A drink that tips over in a delivery robot's compartment must not run out at the door: up to half a litre has to stay inside on a level floor. The compartment is an ABS tub lying on its side with its mouth to the front. It is 301 mm deep behind a line 21 mm in from the mouth, where it is 335.3 mm wide inside and its lower corners have a radius of 7.6 mm.

Design the barrier across its floor. Two loose trays, 22 mm high, end 23 mm behind the mouth and are lifted out over it for washing. Guests drag boxes across it, and it gets wiped daily. One per robot, 1,000 a year.

With the trays out, half a litre over a floor of about 330 x 301 mm stands 5 mm deep. A dam 8 mm high then holds about 0.8 litres, which leaves some margin for a floor that isn't quite level, and it is still low enough to lift trays and boxes over. Beside loaded trays it holds only about 0.1 litres, so they must catch most of a drink.

It is a plain strip, routed from 5 mm ABS sheet. A laser would melt the edges that have to be welded, and burning ABS gives off hydrogen cyanide. The tub is ABS too, so solvent welds the two into one watertight piece without screws through the floor. The thickness gives the joint width and stands up to boxes dragged across.

The strip is 334.5 mm long, which leaves about 0.4 mm at each end. A scatter of 0.1% in the tub's shrinkage already changes its width by 0.3 mm, so with only 0.05 mm at each end some strips wouldn't go in and others would leave gaps that thin solvent can't bridge. The strip is pressed down on the floor and welded with thickened ABS cement, which also fills the ends. Its lower corners follow the tub's 7.6 mm radius, as a square end would leave a leak just where liquid gathers. With its back face 21 mm behind the mouth, it clears the trays by 2 mm.

The model, in build123d:

```python
"""Liner sill. The origin is at the middle of the tub's section, 21 mm behind the mouth; y points up and z toward the mouth."""

import math
from build123d import *

WALL = 3
DRAFT = 1
SLOPE = math.tan(math.radians(DRAFT))


def upright_plane(y):
    """Sketches on it are in x and z."""
    return Plane.XZ.offset(-y)


SILL_L = 334.5  # leaves 0.4 at each end for the tub's shrinkage, which thickened cement fills
LINER_H = 383
LINER_R = 11
SILL_H, SILL_T, SILL_IN = 8, 5, 21  # it dams the liner's mouth

inset = WALL + SILL_IN * SLOPE + 0.05
with BuildPart() as sill:
    with BuildSketch():
        RectangleRounded(SILL_L, LINER_H - 2 * inset, LINER_R - inset)
        split(bisect_by=upright_plane(inset + SILL_H - LINER_H / 2))
    extrude(amount=SILL_T)

result = sill.part
```
